This is the crosspiece that carries the hold-down cylinder over the part and moves up and down 20 mm on two screw jacks. One a year.

Datum: midway between the jack spindles, at the height of their shoulders. The spindles stand 380 mm to each side. Below its shoulder each has a 12 mm tang, 46 mm long, with a hole for a 6 mm cross pin 37 mm down. The cylinder's back lies 20 mm in front of the spindles' plane; its M8 screws come at 35 mm to each side, 20 and 75 mm down. It pushes up with 1,180 N, 32 mm in front of its back.

The ends run in column channels 50 mm wide, whose floors are 405 mm from the middle. Sliding shoes go on the ends. They need 4.75 mm at each side, 9.5 mm at the end, and M5 threads 60 and 78 mm down. The spindles must not be bent by tilt.

Between spindles 760 mm apart, 1,180 N gives a bending moment of 224 N m. A 90 x 40 mm flat bar in 6061 stays under 5 MPa and bends about 0.06 mm, so it can be plain stock: sawn, ends milled square, drilled and black anodised.

The 40 mm thickness puts the front face where the cylinder sits and leaves 5 mm at each side for the shoes. A length of 790 mm leaves 10 mm at each end.

The spindles must hang loosely, so their holes are 13 mm for a 12 mm tang and 48 mm deep. The cross-pin bore is 6 mm from the front and 5.98 mm in the rear half, which grips the pin; nothing else has to keep it in. Tilt then goes to the shoes, not the spindles. M8 threads for the cylinder are 20 mm deep, and the M5 threads in the ends 12 mm.

The part in CadQuery (millimetres):

```python
"""Beam. z = 0 is its lower edge; the brief's datum, at the spindles' shoulders, lies on its top, at z = 90."""

import math
import cadquery as cq

BOTH = (-1, 1)
PITCH = {4: 0.7, 5: 0.8, 6: 1, 8: 1.25, 10: 1.5, 12: 1.75, 16: 2}
TAP_DRILL = {4: 3.3, 5: 4.2, 6: 5, 8: 6.8, 10: 8.5, 12: 10.2, 16: 14}
CROSS_PIN = 6
CROSS_PIN_SEAT = 5.98  # tight on the m6 pin, which nothing else keeps in
LEAD_IN = 0.5
COLUMN_X = 380
BEAM_L = 790
BEAM_T = 40
BEAM_H = 90
SHOE_SCREWS = (12, 30)
TANG_D = 12
TANG_L = 46
TANG_PIN_Z = 53
HOLD_SCREWS = [(a * 35, z) for a in BOTH for z in (15, 70)]  # from the beam's lower edge

TOP = cq.Workplane("XY", origin=(0, 0, BEAM_H))
FRONT = cq.Workplane("XZ", origin=(0, -BEAM_T / 2, 0))
BACK = cq.Workplane("ZX", origin=(0, BEAM_T / 2, 0))  # local x runs up the beam
LEFT = cq.Workplane("ZY", origin=(-BEAM_L / 2, 0, 0))  # local x runs up the beam
RIGHT = cq.Workplane("YZ", origin=(BEAM_L / 2, 0, 0))


def tapped(body, face, points, d, depth):
    """Blind threads, drilled three pitches deeper."""
    return (
        body.copyWorkplane(face)
        .pushPoints(points)
        .cboreHole(TAP_DRILL[d], d, depth, depth + math.ceil(3 * PITCH[d]))
    )


def reamed(body, face, points, d, depth):
    """H7 holes with a lead-in."""
    return (
        body.copyWorkplane(face)
        .pushPoints(points)
        .cskHole(d, d + 2 * LEAD_IN, 90, depth)
    )


part = (
    cq.Workplane("XY")
    .box(BEAM_L, BEAM_T, BEAM_H, centered=(True, True, False))
    .copyWorkplane(TOP)
    .pushPoints([(s * COLUMN_X, 0) for s in BOTH])
    .hole(TANG_D + 1, TANG_L + 2)
)
part = reamed(part, FRONT, [(s * COLUMN_X, TANG_PIN_Z) for s in BOTH], CROSS_PIN, BEAM_T / 2)
part = reamed(part, BACK, [(TANG_PIN_Z, s * COLUMN_X) for s in BOTH], CROSS_PIN_SEAT, BEAM_T / 2)
part = tapped(part, FRONT, HOLD_SCREWS, 8, 20)
part = tapped(part, LEFT, [(z, 0) for z in SHOE_SCREWS], 5, 12)
part = tapped(part, RIGHT, [(0, z) for z in SHOE_SCREWS], 5, 12)

result = part
```
